- One of two parallel plates, inner faces 120 mm apart, that join a glazing head to the boom's tilt linkage.
- Datum: the tilt pin, 30 mm in diameter.
- Link pin, 30 mm: 68 mm forward, 115 mm down.
- Two cross tubes of 44.45 mm, to which the head is pinned: 131 mm forward and 71 mm up; 134 mm forward and 151 mm down. Both run through both plates.
- Hose coupling, on the left plate only: a 36 mm spigot 111 mm forward and 26 mm down, with M5 screws 24 mm above and below it.
- Loads on the pair: up to 85 kN at the link pin and about 90 kN at the tilt pin, at the cylinder's relief pressure.
- Both pins, turned to 29.92 mm, must pass both plates freely. Outdoors; 300 plates a year.

The pins decide the thickness. Half of 90 kN on a 30 mm pin in 9.5 mm plate gives 45,000 / (30 x 9.53) = 157 MPa of bearing pressure, which S355 takes without a welded boss.

The outline runs round the joints as arcs and tangents, and the laser cuts it in one pass. It leaves 23 mm of metal round the tilt pin, 35 mm round the link pin, and about 12 mm round the tubes, which are welded in all round. The rear edge has a hollow of 16 mm radius between the two pins.

The tube holes have 0.3 mm of play for assembly. Welding the tubes in moves the plates a little, so the pin seats are cut in line through both afterwards. Finished, they measure 30 mm, 0.08 mm over the pins. Cut to that size by the laser, they would leave no metal to bore, so the program draws the blank, with its two pin holes at 27 mm: that leaves 1.5 mm all round for the boring bar. The coupling's holes are cut in every plate, so left and right are the same piece. There is also a 9 mm hole near the top.

The part in build123d (millimetres):

```python
"""Coupler side.

Drawn where it stands in the machine, not from the tilt pin: the origin is on the ground below the front axle,
-x is forward and z is up. The tilt pin is at x = -43.5, z = 1195.9.
"""

from math import asin, atan2, cos, dist, pi, sin
from build123d import *

T10 = 9.53
CLEAR = {3: 3.4, 5: 5.5, 6: 6.6, 8: 9, 10: 11, 12: 13.5, 16: 17.5}
HEEL, BOOM_ANGLE = (1245, 1085), 9
PIN_D, BORE_STOCK = 30, 3  # the laser cuts the pin holes this much under size; they are bored to PIN_D in line, after welding
TILT = (-1290, -92)
LINK_PIN = (-1339, -216)
HEAD_PINS, HEAD_TUBE = [(-175, 1267), (-178, 1045)], (44.45, T10)
PLUG_AT, PLUG_D, PLUG_SCREW = (-155, 1170), 36, 24
COUPLER_HOLE = (-118, 1316)
SIDES, CUT = (-1, 1), Mode.SUBTRACT
SIDE = Plane.XZ
BOOM = Pos(HEEL[0], 0, HEEL[1]) * Rot(0, BOOM_ANGLE, 0)


def closed(corners):
    """A face from corners, each given as the start, middle and end of its arc."""
    edges = []
    for (a, m, b), (following, _, _) in zip(corners, corners[1:] + corners[:1]):
        if (a - b).length > 1e-6:
            edges.append(Edge.make_three_point_arc(a, m, b))
        if (b - following).length > 1e-6:
            edges.append(Edge.make_line(b, following))
    face = Face(Wire(edges))
    return face if face.normal_at().Z > 0 else -face


def belt(circles):
    """The outline that runs anticlockwise round circles (x, y, radius); a negative radius is a hollow."""
    ways = [atan2(b[1] - a[1], b[0] - a[0]) + asin((a[2] - b[2]) / dist(a[:2], b[:2])) for a, b in zip(circles, circles[1:] + circles[:1])]
    corners = []
    for (x, y, r), come, go in zip(circles, ways[-1:] + ways[:-1], ways):
        turn = (go - come) % (2 * pi) if r >= 0 else -((come - go) % (2 * pi))
        corners.append(tuple(Vector(x + r * sin(a), y - r * cos(a)) for a in (come, come + turn / 2, go)))
    return closed(corners)


def circles(d, points=((0, 0),)):
    return [Face(Wire.make_circle(d / 2)).moved(Pos(*p)) for p in points]


def pierce(plane, d, points, t):
    extrude([plane * c for c in circles(d, points)], t, mode=CUT)


def on_boom(point):
    """Where a point of the boom stands in the machine's x and z."""
    p = (BOOM * Pos(point[0], 0, point[1])).position
    return p.X, p.Z


PLUG_SCREWS = [(PLUG_AT[0], PLUG_AT[1] + e * PLUG_SCREW) for e in SIDES]

with BuildPart() as part:
    extrude(SIDE * belt([(*HEAD_PINS[1], 34), (*on_boom(LINK_PIN), 50), (-45, 1130, -16), (*on_boom(TILT), 38), (-128, 1313, 28), (-182, 1298, 28)]), T10)
    pierce(SIDE, PIN_D - BORE_STOCK, [on_boom(TILT), on_boom(LINK_PIN)], T10)
    pierce(SIDE, HEAD_TUBE[0] + 0.3, HEAD_PINS, T10)
    pierce(SIDE, PLUG_D + 0.5, [PLUG_AT], T10)
    pierce(SIDE, CLEAR[5], PLUG_SCREWS, T10)
    pierce(SIDE, CLEAR[8], [COUPLER_HOLE], T10)

result = part.part
```
